- Forms the hollow underside of a robot's solar wing, from its free edge to a seam near the root.
- Datum: hinge axis, with the wing hanging; outward and upward positive.
- Free edge: 741 mm out, 1,227 mm down. From there the surface rises 11.5 mm straight, leaning 4.5° from the vertical toward the hinge, then bends further toward it at radius 1,270 mm through 45°, then runs straight. The seam is 10 mm into that straight.
- The wing is 2,236 mm long. Ribs follow the curve, no more than 470 mm apart.
- At the free edge the upper skin turns inward in a lip 13 mm deep, at 93° to the underside.
- At the seam a strip backs the joint.
- Loads: 1 N per mm of shear in the skin, and 140 Pa of wind.
- Low mass matters, as it hangs far from the hinge. Rain and sun. Four a year.

Mass far from the hinge decides the thickness. At 0.61 mm the skin weighs about 3.8 kg; twice the thickness would add as much again. Its shear stress is only 1 / 0.61 = 1.6 MPa, and the ribs hold its shape against wind. Buckling is the limit, not strength: between ribs 470 mm apart a flat sheet would buckle at about 0.7 MPa, but the 1,270 mm curve raises that to about 4 MPa.

The curve bends in one direction only, so flat 5052-H32 sheet can be rolled to it. A mould or stretch form is not needed for four a year. The sheet runs the full 2,236 mm in one piece and is glued to every rib.

The free edge needs a joint that cannot peel open. A 10 mm flange is therefore folded inward by 87° and bonded inside the upper skin's 13 mm lip. The fold's inside radius is 0.9 mm, 1.5 times the thickness, which this alloy takes without cracking.

The other edge stays plain and meets the next skin on the backing strip. The outside is painted.

The part in build123d (millimetres):

```python
"""Wing under skin."""

from math import cos, radians, sin, tan
from build123d import *

Z = Vector(0, 0, 1)


class Run:
    """A smooth line of straights (a length) and arcs (radius, degrees to the left)."""

    def __init__(self, start, heading, *steps):
        self.parts, self.length, point, heading = [], 0, Vector(start), radians(heading)
        for step in steps:
            length, curve = (step[0] * radians(abs(step[1])), (1 if step[1] > 0 else -1) / step[0]) if isinstance(step, tuple) else (step, 0)
            self.parts.append((self.length, length, point, heading, curve))
            self.length += length
            point, heading = self.at(self.length), heading + curve * length

    def start_of(self, step):
        return self.parts[step][0]

    def way(self, s):
        first, _, _, heading, curve = [p for p in self.parts if p[0] <= s + 1e-9][-1]
        return Vector(cos(a := heading + curve * (s - first)), sin(a))

    def at(self, s, left=0):
        first, _, point, heading, curve = [p for p in self.parts if p[0] <= s + 1e-9][-1]
        side = Z.cross(self.way(s))
        return point + ((Vector(-sin(heading), cos(heading)) - side) / curve if curve else self.way(s) * (s - first)) + side * left

    def edges(self, a, b, left=0):
        spans = [(max(a, p[0]), min(b, p[0] + p[1]), p[4]) for p in self.parts]
        return [Edge.make_three_point_arc(*(self.at(s, left) for s in (u, (u + v) / 2, v))) if curve else Edge.make_line(self.at(u, left), self.at(v, left))
                for u, v, curve in spans if v - u > 1e-6]

    def band(self, left, right, a=0, b=None):
        b = self.length if b is None else b
        return Face(Wire([*self.edges(a, b, left), *self.edges(a, b, right), *(Edge.make_line(self.at(s, left), self.at(s, right)) for s in (a, b))]))


WING_HALF = 1118
SKIN_T = 0.61
NOSE_R = 42
WING_STEPS = (94.5, 11.5, (1270, 45), 353, (60, -16.5), 100, (NOSE_R, -135), 6, (750, -27), 20, (700, -15), 6, (1190, -17), 6, (2120, -17.5), 12, (2.5 * SKIN_T, -90), 13)
_loose = Run((0, 0), *WING_STEPS)
WING = Run(-_loose.at(_loose.start_of(5), -NOSE_R), *WING_STEPS)
INNER_SEAM = WING.start_of(2) + 10
LIP_LAP = 10
LIP_R = 2.5 * SKIN_T
LIP_TURN = 87
_lip, _corner = WING.way(WING.length), WING.at(WING.length, -SKIN_T - 0.1)
_back = (WING.at(0) - _corner).cross(_lip).Z / _lip.cross(WING.way(0)).Z
_tangent = LIP_R * tan(radians(LIP_TURN / 2))
UNDER = Run(WING.at(0) + WING.way(0) * _back - _lip * (_tangent + LIP_LAP), WING_STEPS[0] + LIP_TURN, LIP_LAP, (LIP_R, -LIP_TURN), WING_STEPS[1] - _back - _tangent, WING_STEPS[2], INNER_SEAM - WING.start_of(2))

with BuildPart() as skin:
    extrude(Plane.YZ * UNDER.band(0, -SKIN_T), WING_HALF, both=True)

result = skin.part
```
